This small part rides on a robot's aluminium elbow housing and carries two bought buffers, one facing each way round the elbow axis, which meet ears on the upper arm at the ends of travel. Each buffer is 25 mm across and 25 mm long with an M6 stud of 10 mm; its middle belongs 103 mm from the axis, and the ears' faces then stand 37 mm from the part's centreline.

The arm's face passes 26 mm above the housing's, and its round hub fills everything within 81 mm of the axis. A hit brings 45 J and squeezes the buffer by 10 mm, and 200 parts are needed a year.

An ear at 37 mm less a 25 mm buffer leaves 12 mm on each side, so the lug is 24 mm wide. One M6 thread right through it takes both 10 mm studs.

The buffer's centre sits 13 mm above the housing, midway in the 26 mm gap, with 0.5 mm free above and below at rest. Its steel foot takes 2.5 mm of its length, which leaves 22.5 mm of polyurethane. Squeezed by 10 mm this swells to about 25 mm × √(22.5 / 12.5) = 33.5 mm, so in a hit it rubs on the housing, and on the arm where that lies over it. It can still spread sideways, but it grows stiffer. The lug begins 83 mm from the axis, clear of the hub, and is 40 mm long. It rises 24 mm, which leaves 2 mm under the arm.

The mean force is 45 J / 10 mm = 4.5 kN. I mill the lug from C45 and let its foot 6 mm into a pocket in the housing, so that the pocket's walls take the side force instead of the screws.

Two M8 screws, one each side of the stud's thread, resist tipping. At 18 N m they clamp with about 11 kN each: 22 kN × 12 mm = 264 N m, against 9 kN × 19 mm = 171 N m at twice the mean force. They hold up to 264 N m / 19 mm = 13.9 kN, three times the mean, which leaves some room for the stiffer buffer. Their heads are sunk 9 mm.

The model, in CadQuery:

```python
"""Stop lug. The origin lies on the elbow axis, which is y; x points outward through the lug's middle, and the housing's face is at y = 82."""

import cadquery as cq

CLEAR = {3: 3.4, 4: 4.5, 5: 5.5, 6: 6.6, 8: 9, 10: 11, 12: 13.5}
SEAT = {3: 6.5, 4: 8, 5: 10, 6: 11, 8: 15, 10: 18, 12: 20}
ELBOW_BUFFER_STUD = 6
LUG_R = 103
LUG_HALF = 20
LUG_W = 24
LUG_CORNER = 4
LUG_FOOT = 76
LUG_TOP = 106
LUG_BUFFER_Y = 95
LUG_SPOTS = [(-11, 0), (11, 0)]  # from the lug's middle
LUG_SEAT_DEPTH = 9

lug = (
    cq.Workplane("XZ", origin=(LUG_R, LUG_TOP, 0))
    .rect(2 * LUG_HALF, LUG_W)
    .extrude(LUG_TOP - LUG_FOOT)
    .edges("|Y")
    .fillet(LUG_CORNER)
)

# Screw holes with their seats
lug = (
    lug.faces(">Y")
    .workplane(origin=(LUG_R, LUG_TOP, 0))
    .pushPoints(LUG_SPOTS)
    .cboreHole(CLEAR[8], SEAT[8], LUG_SEAT_DEPTH)
)

# Tapped hole for the buffer's stud
lug = (
    lug.faces(">Z")
    .workplane(origin=(LUG_R, LUG_BUFFER_Y, LUG_W / 2))
    .hole(ELBOW_BUFFER_STUD)
)

result = lug
```
